- Frees a pluggable module from its cage when pulled forward 1.8 mm, and returns by springs.
- Datum: module's rear tip x 0, centreline y 0, underside z 0; millimetres.
- Cage flaps, one each side, end at x 33.8 and press inwards with 6 N. They must lie at about y ±8.35 when locked and be lifted to y ±9.15 at full stroke.
- Module sides: grooves z 1.3–7.0, floor y ±8.65, deepened to ±7.85 over x 33.8–40.7. Rearward of 33.8 only a slot at z 3.0–5.3 is open.
- Head: step facing forward at x 65; beyond it a nose, top z 10.6, to x 72.
- End stop: slots at y 7.85–8.40 each side, floor z 0.6, ending at x 37.3.
- Springs: 1.6 diameter at y ±7.55, z 3.85, pushing rearward at x 46.9 with up to 3.8 N each. They lie in pockets in the module's sides, x 46.2–53.4, z 3.0–4.75, open from y ±6.65 outwards.
- A soft grip is moulded on in front of x 74.6; it pulls with 30 N.
- Width at most 18.4. 200,000 a year.

One U of 0.4 mm stainless 304 does every job here: two arms in the grooves, joined by a bridge over the nose. A progressive die makes it, with inside bends of one thickness.

The arm is sunk by 0.8 mm where the flap lies. A 23° ramp takes 0.8/tan 23° = 1.9 mm to climb back, about the stroke, so the flap reaches the crest just as the pull ends. The tip is only 2 mm high, to pass the slot behind the shoulder.

A lug under each arm stops the stroke at the end of its slot. At rest the bridge's sides lie against the head's step.

Fingers 1.5 mm wide are lanced inwards for the springs. At a lever of 1.4 mm, 3.8 N gives 3.8 x 1.4/(1.5 x 0.4²/6) = 133 MPa. The front ends jog in by 0.5 mm so that plastic can cover both faces, and two 2 mm holes in each key it.

CAD program (CadQuery, mm):

```python
"""Latch slider."""

import math
import cadquery as cq

half = 18.35 / 2
length = 72
step_x = 65
play = 0.1
sheet, bend_r, k_factor = 0.4, 0.4, 0.38
arm_y, arm_z, tip_z, fork_top, bridge_top = 8.95, (1.4, 6.9), (3.1, 5.1), 9.3, 11.1
tip_x, crest_x, heel_x, sink_x, jog_x = 31.45, 32, 34, 38.4, 73.1
sink, tip_angle, sink_angle, jog, jog_angle = 0.8, 23, 18, 0.5, 30
window_x, finger_x, finger_z, relief = (44.4, 47.7), 46.5, (3.1, 4.6), 0.6
fork_end = 80
key_d = 2
keys = [(77.5, 3.5), (77.5, 7.2)]
lug_end = 35.5
lug_z = 0.7
spring_x = finger_x + sheet
bend_z = bridge_top - sheet - bend_r
finger_root, finger_tip = spring_x + bend_r, window_x[0] + relief
quarter_bend = math.pi / 2 * (bend_r + k_factor * sheet)


def run(rise, angle):
    return rise / math.tan(math.radians(angle))


def rounded(*corners):
    """A face from corners: x, y and, where it is round, a radius."""
    points = [cq.Vector(x, y) for x, y, r in corners]
    face = cq.Face.makeFromWires(cq.Wire.makePolygon(points, close=True))
    for point, (x, y, r) in zip(points, corners):
        if r:
            vertex = min(face.Vertices(), key=lambda v: (v.Center() - point).Length)
            face = face.fillet2D(r, [vertex])
    return cq.Sketch().face(face.outerWire())


def strip(middle, t, r):
    """The section of a bent strip, from the corners of its middle line."""
    points = [cq.Vector(x, y) for x, y in middle]
    ways = [(b - a).normalized() for a, b in zip(points, points[1:])]
    left, right = [], []
    for p, d0, d1 in zip(points, ways[:1] + ways, ways + ways[-1:]):
        miter = t / 2 / (1 + d0.dot(d1))
        dx, dy = -(d0.y + d1.y) * miter, (d0.x + d1.x) * miter
        if d0 == d1:
            r_left, r_right = 0, 0
        elif d0.cross(d1).z > 0:
            r_left, r_right = r, r + t
        else:
            r_left, r_right = r + t, r
        left.append((p.x + dx, p.y + dy, r_left))
        right.append((p.x - dx, p.y - dy, r_right))
    return rounded(*right, *reversed(left))


arm_line = [(tip_x, arm_y), (crest_x, arm_y), (crest_x + run(sink, tip_angle), arm_y - sink), (sink_x - run(sink, sink_angle), arm_y - sink), (sink_x, arm_y),
            (jog_x, arm_y), (jog_x + run(jog, jog_angle), arm_y - jog), (fork_end, arm_y - jog)]
arm_outline = [(length, bend_z, 0), (length, fork_top, 0.3), (fork_end, fork_top, 1), (fork_end, arm_z[0], 1),
               (lug_end, arm_z[0], 0.1), (lug_end, lug_z, 0.2), (heel_x, lug_z, 0.2), (heel_x, tip_z[0], 0.2), (tip_x, tip_z[0], 0.3),
               (tip_x, tip_z[1], 0.3), (heel_x, tip_z[1], 0.2), (heel_x, arm_z[1], 0.3), (step_x, arm_z[1], 0.1), (step_x, bend_z, 0)]


def window_outline(tip):
    """The slot round a spring finger that ends at x = tip."""
    (x0, x1), (z0, z1) = window_x, finger_z
    return [(x0, z0 - relief, 0.2), (x1, z0 - relief, 0.25), (x1, z0, 0.25), (tip, z0, 0), (tip, z1, 0), (x1, z1, 0.25), (x1, z1 + relief, 0.25), (x0, z1 + relief, 0.2)]


reach, top = arm_y - sheet / 2 - bend_r - (finger_root - finger_tip - quarter_bend), bridge_top - sheet / 2

outline = cq.Workplane("XZ").placeSketch(rounded(*arm_outline)).extrude(-half)
window = cq.Workplane("XZ").placeSketch(rounded(*window_outline(finger_root))).extrude(-half)
# the tab's plastic runs through these
key_holes = cq.Workplane("XZ").pushPoints(keys).circle(key_d / 2).extrude(-half)
arm = (
    cq.Workplane("XY")
    .placeSketch(strip(arm_line, sheet, bend_r))
    .extrude(bridge_top)
    .intersect(outline)
    .cut(window)
    .cut(key_holes)
)

finger = (
    cq.Workplane("XY", origin=(0, 0, finger_z[0]))
    .placeSketch(strip([(finger_root + play, arm_y), (finger_x + sheet / 2, arm_y), (finger_x + sheet / 2, reach)], sheet, bend_r))
    .extrude(finger_z[1] - finger_z[0])
)

bridge = (
    cq.Workplane("YZ", origin=(step_x, 0, 0))
    .placeSketch(strip([(-arm_y, bend_z - play), (-arm_y, top), (arm_y, top), (arm_y, bend_z - play)], sheet, bend_r))
    .extrude(length - step_x)
)

result = arm.union(finger).mirror("XZ", union=True).union(bridge)
```
